A tool carousel hangs from this horizontal plate. Datum: the carousel's vertical axis; x to the right, y to the back.

A round bearing housing, 96 mm in diameter, passes through it. The housing's 126 mm flange lies on top, with four M6 screws on a 110 mm circle, on the x and y axes. Load: 470 N centred, or 313 N with 23 N m of tilt.

An upright plate touches the back edge at y 65, from x 0 to x 130. Its M8 screws enter at x 30, 66 and 102 and its 6 mm dowels at x 10 and 120, all 10 mm above the underside. The dowels stand out 9 mm. A 20 mm gusset stands on top along x 82, held by M8 screws from below at y -45 and 30.

A sensor bracket hangs underneath on two M4 screws at x 90.1, y -14.3 and -24.3. Weight matters. Yearly need: 300.

Screws in the back edge settle the thickness. An M8 thread in a 20 mm plate leaves 6 mm of metal above and below it, so I take 20 mm 6061, milled and anodised.

The plate runs from x -64 to x 130 and is 130 mm deep. That leaves 16 mm of rim to the left of the housing. The load hangs to the side of the gusset: at its near face, 313 N x 72 mm and the 23 N m of tilt make about 45 N m. Over a 130 x 20 mm section that is about 5 MPa, even if the back edge carried nothing. Stiffness is the concern here, not strength.

The bore is 96.1 mm, so the housing drops in and is still centred. Its M6 threads are 14 mm deep, over twice their diameter. The dowels slip into 6.02 mm holes, 12 mm deep, which place the shelf while the screws pull it home. Gusset screw heads are sunk from below, and the two left corners are rounded.

CAD program (build123d, mm):

```python
"""Shelf."""

from math import cos, radians, sin
from build123d import *

PITCH = {3: 0.5, 4: 0.7, 5: 0.8, 6: 1, 8: 1.25, 10: 1.25}
CLEAR = {3: 3.4, 4: 4.5, 5: 5.5, 6: 6.6, 8: 9}
COUNTERBORE = {6: (11, 6.5), 8: (14, 8.5)}
EDGE = 0.8
TARGET_R, TARGET_ANGLES = 66, (-17, 95.5)  # two places on the carousel for the sensor's target; the sensor hangs over the first, which places its bracket
FIT = 0.1  # added to the housing's diameter for the bore, with room for the anodising
HOUSING_D = 96
FLANGE_PCD = 110
PLATE_T, PLATE_W = 20, 130
SHELF_LEFT = -64
SHELF_R = 18
SHELF_BACK_R = 40
SHELF_BORE = HOUSING_D + FIT
CARRIAGE_Y = PLATE_W / 2
SHELF_SCREW_XS = (30, 66, 102)
GUSSET_SCREW_YS = (-45, 30)
FRAME_THREAD = 16
SHELF_DOWEL_XS = (10, 120)
DOWEL_SLIP_D = 6.02
DOWEL_DEEP = 12
BLOCK_X = 82
SENSOR_SQ = 18
SENSOR_HOLES = 10
SENSOR_X, SENSOR_Y = TARGET_R * cos(radians(TARGET_ANGLES[0])), TARGET_R * sin(radians(TARGET_ANGLES[0]))
BRACKET_HOLE_X = 18
BRACKET_X = SENSOR_X + SENSOR_SQ / 2
UNDER_SCREWS = [(BLOCK_X, y) for y in GUSSET_SCREW_YS]
BRACKET_SCREWS = [(BRACKET_X + BRACKET_HOLE_X, SENSOR_Y + k * SENSOR_HOLES / 2) for k in (-1, 1)]
FLANGE_HOLES = PolarLocations(FLANGE_PCD / 2, 4).locations
FLANGE_THREAD = 14
BRACKET_THREAD = 10
DOWN = (Align.CENTER, Align.CENTER, Align.MAX)


def tap_drill(size, depth):
    """Diameter and depth of the drilled hole under a blind thread."""
    return round(size - PITCH[size], 1), depth + 2 * PITCH[size]


def tapped_hole(size, depth):
    core, deep = tap_drill(size, depth)
    Cylinder(size / 2, depth, align=DOWN, mode=Mode.SUBTRACT)
    Cylinder(core / 2, deep, align=DOWN, mode=Mode.SUBTRACT)


def sunk_hole(size):
    CounterBoreHole(CLEAR[size] / 2, COUNTERBORE[size][0] / 2, COUNTERBORE[size][1])


def rims(part):
    """The edges of the lowest and the highest face."""
    faces = part.faces().filter_by(Plane.XY).sort_by(Axis.Z)
    return faces[0].edges() + faces[-1].edges()


def shelf_outline():
    with BuildSketch() as outline:
        with Locations((SHELF_LEFT, 0)):
            Rectangle(PLATE_W - SHELF_LEFT, PLATE_W, align=(Align.MIN, Align.CENTER))
        fillet(outline.vertices().group_by(Axis.X)[0].sort_by(Axis.Y)[0], SHELF_R)
        fillet(outline.vertices().group_by(Axis.X)[0].sort_by(Axis.Y)[-1], SHELF_BACK_R)
    return outline.sketch


with BuildPart() as shelf:
    extrude(shelf_outline(), -PLATE_T)
    Hole(SHELF_BORE / 2)
    chamfer(rims(shelf), EDGE)
    with Locations(FLANGE_HOLES):
        tapped_hole(6, FLANGE_THREAD)
    with Locations([Location((x, y, -PLATE_T), (180, 0, 0)) for x, y in UNDER_SCREWS]):
        sunk_hole(8)
    with Locations([Location((x, y, -PLATE_T), (180, 0, 0)) for x, y in BRACKET_SCREWS]):
        tapped_hole(4, BRACKET_THREAD)
    with Locations([Location((x, CARRIAGE_Y, -PLATE_T / 2), (-90, 0, 0)) for x in SHELF_SCREW_XS]):
        tapped_hole(8, FRAME_THREAD)
    with Locations([Location((x, CARRIAGE_Y, -PLATE_T / 2), (-90, 0, 0)) for x in SHELF_DOWEL_XS]):
        Hole(DOWEL_SLIP_D / 2, DOWEL_DEEP)

result = shelf.part
```
